The thermometer and the hygrometer of a wall instrument each have a wound spiral that turns a pointer. This piece holds the spiral's outer end. The owner turns it from behind with a screwdriver to correct the reading, and it must then stay put.

Heights are from the socket face it rests on:

- Socket: bore 9.6 mm, 2.5 mm deep, with a flared mouth 10.5 mm across. A 7.4 mm hole continues to the wall at -4.0 mm.
- A 7 x 1.5 mm O-ring already lies in the bore and must not be cut on assembly.
- Pointer shaft: 1 mm foot, 2.2 mm long, under a 2.4 mm shoulder that rests at 2.2 mm.
- Spiral: from 2.6 to 5.1 mm high, reaching 10 mm from the axis. Its outer eye, 1.6 mm inside, is centred 9.1 mm from the axis.
- Room air must reach the spiral.
- Limits: 15 mm radius, and the dial at 6.8 mm.
- Two per instrument, 100,000 a year.

Friction on the O-ring holds the setting, so the spigot's diameter comes first. At 7.2 mm in a 9.6 mm bore it leaves 1.2 mm for a 1.5 mm cord: 0.3 mm, or 20%, of squeeze. Its end narrows at 20 degrees over 0.9 mm, with rounded edges. That takes off 0.33 mm a side, more than the squeeze, so the end's rim doesn't shave the ring.

The spigot is 3.5 mm long and stops 0.5 mm short of the wall. It is hollow, and the screwdriver slot lies inside it, between two ribs, so the ring slides over an unbroken surface. A slot across the end, 1.2 mm deep, would run 0.3 mm past the narrowed part; the squeezed ring would bulge into it and have to climb its sharp edges at the full 7.2 mm, which can cut it. The slot between the ribs is 1.4 mm wide and 2.2 mm deep, and takes a 4 mm blade. The ribs begin 1 mm inside the end, so the hollow centres the blade first. The slot's floor lies 0.3 mm below the socket face, which keeps the blade off the shaft's foot. The spigot's wall is 1.2 mm like the rest, and its floor 1.5 mm. The ribs thicken with their draft from 0.7 mm to 0.78 mm at the floor. That is 52% of the floor but 65% of the wall, a little over the usual 60%, so the ABS may sink faintly where they meet the wall: by a few hundredths of a millimetre at most, which the ring's 0.3 mm of squeeze takes up.

Above the socket, a cup 25 mm across surrounds the spiral, with three wide gaps for the air. A boss 2.2 mm high carries the shaft's shoulder, and its 1.2 mm bore guides the foot. The 1.6 mm peg for the spiral's eye stands on a wider shoulder that sets the spiral's height.

The part in CadQuery (millimetres):

```python
"""Carrier."""

import cadquery as cq
from math import radians, tan

DRAFT = 1
PLAY = 0.1
DIAL_T = 0.61
THIN = 1.2
DIAL_Z = 11.4
LEDGE_Z = DIAL_Z - DIAL_T
BEARING_D = 1.2
SPIGOT_D, SPIGOT_L, CARRIER_R, CARRIER_Z, PEG_D = 7.2, 3.5, 12.5, 4, 1.6
ENTRY_L, ENTRY_ANGLE, ENTRY_R = 0.9, 20, 0.2  # rounded lead-ins for the O-ring on gland and spigot (ISO 3601-2)
ENTRY_W = ENTRY_L * tan(radians(ENTRY_ANGLE))
STRIP_T = 0.1
SPIRAL_Z = 6.6
SPIRAL = (STRIP_T, 2.5, [(1.27, 270), *[(2.25 + 0.5 * i, 180) for i in range(11)], ((PEG_D + STRIP_T) / 2, -300)])
SHAFT_FOOT = 2.2
SLOT_W, SLOT_FLOOR, RIB_L, RIB_T = 1.4, 0.3, 2.5, 0.7  # the slot's floor keeps the blade off the shaft's foot


def spiral_eye(strip):
    """The centre of a wound strip's eye, which lies on the x axis beyond its half turns."""
    first, *turns, eye = [size for size, _ in strip[2]]
    x = -first
    for i, size in enumerate(turns):
        x += 2 * size * (-1) ** i
    return x + eye, 0, 0


peg = spiral_eye(SPIRAL)

# a cup that reaches to the dial, on a spigot that turns in the O-ring
spigot, high = SPIGOT_D / 2, LEDGE_Z - 2 * PLAY - CARRIER_Z
entry = (spigot - ENTRY_W, -SPIGOT_L), (spigot, ENTRY_L - SPIGOT_L)
points = [
    (BEARING_D / 2, -SLOT_FLOOR), (spigot - THIN, -SLOT_FLOOR), (spigot - THIN + 0.05, -SPIGOT_L), *entry, (spigot, 0), (CARRIER_R, 0),
    (CARRIER_R - 0.1, high), (CARRIER_R - THIN + 0.1, high), (CARRIER_R - THIN, THIN), (BEARING_D / 2 + THIN, THIN),
    (BEARING_D / 2 + THIN - PLAY, SHAFT_FOOT), (BEARING_D / 2, SHAFT_FOOT),
]
section = cq.Sketch().polygon([*points, points[0]])
for corner in (spigot - THIN, -SLOT_FLOOR), (CARRIER_R - THIN, THIN):
    section = section.vertices(cq.selectors.NearestToPointSelector((*corner, 0))).fillet(THIN / 2).reset()
for corner in entry:
    section = section.vertices(cq.selectors.NearestToPointSelector((*corner, 0))).fillet(ENTRY_R).reset()
carrier = cq.Workplane("XZ").placeSketch(section).revolve(360, (0, 0, 0), (0, 1, 0))

# three air gaps
gaps = (
    cq.Workplane("XY", origin=(0, 0, THIN))
    .polarArray(CARRIER_R, 60, 360, 3)
    .rect(12, 12)
    .extrude(high, taper=-DRAFT)
)
carrier = carrier.cut(gaps)

# screwdriver slot between two ribs in the hollow spigot, so that the O-ring meets none of its edges
ribs = (
    cq.Workplane("XY", origin=(0, 0, -RIB_L))
    .rarray(1, SLOT_W + RIB_T, 1, 2)
    .rect(2 * spigot - THIN, RIB_T)
    .extrude(RIB_L, taper=-DRAFT)
)
carrier = carrier.union(ribs)

# the spiral's eye sits on this peg
shoulder = cq.Workplane("XY", origin=peg).circle(PEG_D / 2 + 0.3).extrude(SPIRAL_Z - CARRIER_Z)
pin = cq.Workplane("XY", origin=peg).circle(PEG_D / 2).extrude(SPIRAL_Z + SPIRAL[1] - CARRIER_Z)
carrier = carrier.union(shoulder).union(pin)

result = carrier
```
